A small electric motor lies in the neck of a plastic gearbox and needs something to keep it there. Along the motor's axis, measured from the gearbox's output shaft, the two flat sides of the neck lie 17.4 mm apart. Each has a hook 5 mm wide and 1.8 mm high, its holding face at 30 mm and its back at 34.5 mm, with a 0.5 mm lip that starts 0.9 mm above the neck. The motor's rear face is at 51.2 mm, with a round boss 10 mm across; two solder tags stand there, no nearer than 7.7 mm to the axis. A raised dot that marks the plus tag, 1.6 mm across and 0.3 mm high, has its middle 7.6 mm from the axis, halfway between the planes of the neck's two flat sides.

The motor weighs 17 g. A car driven into a wall stops at about 20 g, which pulls the motor out with 3.4 N. It must come off by hand for a motor change. 4,000 a year.

The part has to stretch over two lips and still pull afterwards, so it is a springy U of polypropylene, which also survives repeated bending. It is laser-cut flat from 0.8 mm sheet and folded hot over a form, without a mould.

The arms are 8 mm wide and widen to 12 mm pads round the 6 × 6 mm eyes, which leaves 3 mm of strip on each side of a hook. The eye's edge lies at 30.2 mm, 0.2 mm behind the hook's face, so each arm stays stretched. I estimate the pull at about 8 N, against the 3.4 N of a bump; it is to be tested, since polypropylene relaxes with time.

At the back a ring with a 10.2 mm hole drops over the motor's boss and keeps the strap centred. The plus dot limits its outside: the dot begins 6.8 mm from the axis, so a ring 14 mm across would overlap it by 0.2 mm. The ring is therefore 13 mm across and 1.4 mm wide, and stays 0.3 mm clear of the dot and 1.2 mm clear of the solder tags.

The model, in build123d:

```python
"""Motor strap. A springy U whose two eyes are stretched over the lips of the case's hooks; its ring lies round the motor's rear boss."""

from build123d import *

NECK_T = 17.4
NECK_END = 37
HOOK_X = 30
RUN = 0.2  # play of parts that only slip together
STRAP_W, STRAP_T, STRAP_END, STRAP_BEND, STRAP_RING = 8, 0.8, 27.5, 1.2, 13  # the ring stays clear of the motor's plus dot
STRAP_PAD, STRAP_EYE = (11.5, 12), (6, 6)
STRAP_PULL = 0.2  # by which each arm is stretched on its hook: about 8 N
MOTOR_FACE = 26.2
CAN_L = 20
CAP_L = 5
REAR_BOSS = (10, 2)
STRAP_BACK = MOTOR_FACE + CAN_L + CAP_L
SIDES = (-1, 1)

with BuildPart() as strap:
    with BuildSketch(Plane.XZ):
        with Locations((STRAP_END, 0)):
            RectangleRounded(2 * (STRAP_BACK + STRAP_T - STRAP_END), NECK_T + 2 * STRAP_T, STRAP_BEND + STRAP_T)
            RectangleRounded(2 * (STRAP_BACK - STRAP_END), NECK_T, STRAP_BEND, mode=Mode.SUBTRACT)
            Rectangle(NECK_END, 2 * NECK_T, align=(Align.MAX, Align.CENTER), mode=Mode.SUBTRACT)
    extrude(amount=STRAP_W / 2, both=True)
    for side in SIDES:
        with BuildSketch(Plane.XY.offset(side * NECK_T / 2)):
            with Locations((STRAP_END, 0)):
                RectangleRounded(*STRAP_PAD, STRAP_BEND, align=(Align.MIN, Align.CENTER))
        extrude(amount=side * STRAP_T)
    with Locations((HOOK_X + STRAP_PULL + STRAP_EYE[0] / 2, 0, 0)):
        Box(*STRAP_EYE, 2 * NECK_T, mode=Mode.SUBTRACT)
    for diameter, mode in ((STRAP_RING, Mode.ADD), (REAR_BOSS[0] + RUN, Mode.SUBTRACT)):
        with BuildSketch(Plane.YZ.offset(STRAP_BACK)):
            Circle(diameter / 2)
        extrude(amount=STRAP_T, mode=mode)

result = strap.part
```
